Two of these carry each bumper of a 90 kg outdoor robot, standing out from the 3 mm aluminium end wall of its hull; 600 are needed a year. Measured from the wall's outer face and from the underside of the bumper's level plate, the wall reaches 47 mm down, the plate's two M5 studs stand at 16 and 40 mm from the wall and reach 12 mm down, and a rail under the plate begins 55 mm out at the rear bumper and 95 mm out at the front one. If the robot drives into a post off centre, one bracket takes up to 700 N towards the hull, 12 mm below the plate, and its nuts must stay within reach from below in rain and mud.

The load is a push straight at the wall, and the nuts need room underneath, so the bracket is a channel with its open side down. It is cut from 3 mm 5052 sheet and bent twice, which needs no tool made for it at this volume. Being aluminium like the wall, it can be welded on and powder coated with the hull.

It is 46 mm wide, which leaves 40 mm inside for the nuts and a socket. The cheeks are 46 mm high and use nearly all of the 47 mm of wall, for a long weld. At the wall the section is about 390 mm², so 700 N gives some 2 MPa of direct stress. The length of 54 mm stops just short of the nearer rail. Towards the tip the cheeks taper to 24 mm, as there is little bending left to carry there. Two 5.5 mm holes take the studs.

The part in CadQuery (millimetres):

```python
"""Bumper bracket."""

import cadquery as cq

CLEAR = {2: 2.4, 3: 3.4, 4: 4.5, 5: 5.5, 6: 6.6, 8: 9}
SHEET = 3
BRACKET = (54, 46, 46)
BRACKET_HOLES = (16, 40)


def channel_bracket(size, tip):
    """A channel, open below, that stands out along x; its cheeks taper to the tip."""
    length, width, height = size
    inside = (
        cq.Workplane("XY", origin=(0, 0, -height))
        .box(length, width - 2 * SHEET, height - SHEET, centered=(False, True, False))
        .edges("|X and >Z")
        .fillet(SHEET)
    )
    bracket = (
        cq.Workplane("XY", origin=(0, 0, -height))
        .box(length, width, height, centered=(False, True, False))
        .edges("|X and >Z")
        .fillet(2 * SHEET)
        .cut(inside)
    )
    if tip < height:
        taper = (
            cq.Workplane("XZ")
            .polyline([(length - 16, -height), (length, -height), (length, -tip)])
            .close()
            .extrude(width, both=True)
        )
        bracket = bracket.cut(taper)
    return bracket


holes = (
    cq.Workplane("XY")
    .pushPoints([(x, 0) for x in BRACKET_HOLES])
    .circle(CLEAR[5] / 2)
    .extrude(-SHEET)
)

result = channel_bracket(BRACKET, 24).cut(holes)
```
